A robot's aluminium connector box needs a cover against light dust, 200 a year. Measured from one lower corner, the box's outline runs through (0, 0), (88, 0), (88, 25), (60, 53), (60, 172), (53, 172), (41, 160) and (0, 160) mm, with corners rounded by 4.5 mm, or 9 mm at (88, 25), (60, 53) and (41, 160). M3 threads lie at (4.5, 4.5), (3.5, 96), (4.5, 155.5), (55.5, 162), (57, 69) and (83.5, 21). Inside them runs a soft foam gasket, 2 mm thick, in a seat 1.4 mm deep. Mains-fed motor cables end in the box, so the cover must be earthed through a wire with an M4 ring lug, near (30, 16) on its inner side.

The cover is flat, so it is cut by laser from 2 mm aluminium 5052-H32 and follows the box's outline exactly. Six 3.4 mm holes match the threads. When the screws are tight the sheet lies on the metal round them, so the foam is always squeezed from 2 to 1.4 mm, by 30%, however hard the fitter turns.

The foam insulates, and so does the anodised surface, so the screws cannot be trusted as an earth. A 4 mm hole at (30, 16) takes a pressed M4 stud for the lug. The spot round it is masked during anodising and stays bare, and the stud is pressed in afterwards. Nothing else stands on the sheet, so it needs no bending.

CAD program (build123d, mm):

```python
"""Box lid. Its earth stud is pressed in after anodising, in a spot that is masked bare."""

from types import SimpleNamespace as Sizes
from build123d import *

CLEAR = {3: 3.4, 4: 4.5, 5: 5.5, 6: 6.6}
BENCH_Z = 79  # only places the box in the whole robot; it does not shape the lid
BOX = Sizes(front=-3, z=BENCH_Z + 195, w=60, h=160, depth=52, boot=(88, 25), rib=(7, 12), wall=3, back=9, heel=6, floor=5, r=4.5, corner=12, inside_r=6.5,
            boss=6.5, boss_y=96, lid=2, tap=7)
BOOT_TOP = BOX.boot[1] + BOX.boot[0] - BOX.w
LID_HOLES = [(BOX.r, BOX.r), (BOX.wall + 0.5, BOX.boss_y), (BOX.r, BOX.h - BOX.r), (BOX.w - BOX.r, BOX.h + 2), (BOX.w - 3, BOOT_TOP + 16), (BOX.boot[0] - BOX.r, 21)]
LID_STUD = Sizes(at=(30, 16), length=12)
DOWN = (Align.CENTER, Align.CENTER, Align.MAX)


def on(z, points):
    """Places on an upper face."""
    return [Location((x, y, z)) for x, y in points]


def drilled(d, depth):
    Cylinder(d / 2, depth, align=DOWN, mode=Mode.SUBTRACT)


def box_outline():
    """The box's outline. A boot at the bottom brings the robot's moving cables out far enough back for a wide loop. The top leaves room
    for a limit switch above the box, but for a rib that carries the flange of the box's connector."""
    (flat, rise), crest = BOX.rib, BOX.h + BOX.rib[1]
    with BuildSketch() as outline:
        Polygon((0, 0), (BOX.boot[0], 0), BOX.boot, (BOX.w, BOOT_TOP), (BOX.w, crest), (BOX.w - flat, crest), (BOX.w - flat - rise, BOX.h), (0, BOX.h), align=None)
        fillet([v for v in outline.vertices() if v.Y in (BOX.boot[1], BOOT_TOP, BOX.h) and v.X > 0], 2 * BOX.r)
        fillet([v for v in outline.vertices() if (v.X, v.Y) in ((0, 0), (BOX.boot[0], 0), (BOX.w, crest), (BOX.w - flat, crest), (0, BOX.h))], BOX.r)
    return outline.sketch


def lid_outline():
    with BuildSketch() as outline:
        add(box_outline())
        with Locations(LID_HOLES):
            Circle(CLEAR[3] / 2, mode=Mode.SUBTRACT)
    return outline.sketch


with BuildPart() as lid:
    extrude(lid_outline(), BOX.lid)
    with Locations(on(BOX.lid, [LID_STUD.at])):
        drilled(4, BOX.lid)

result = lid.part
```
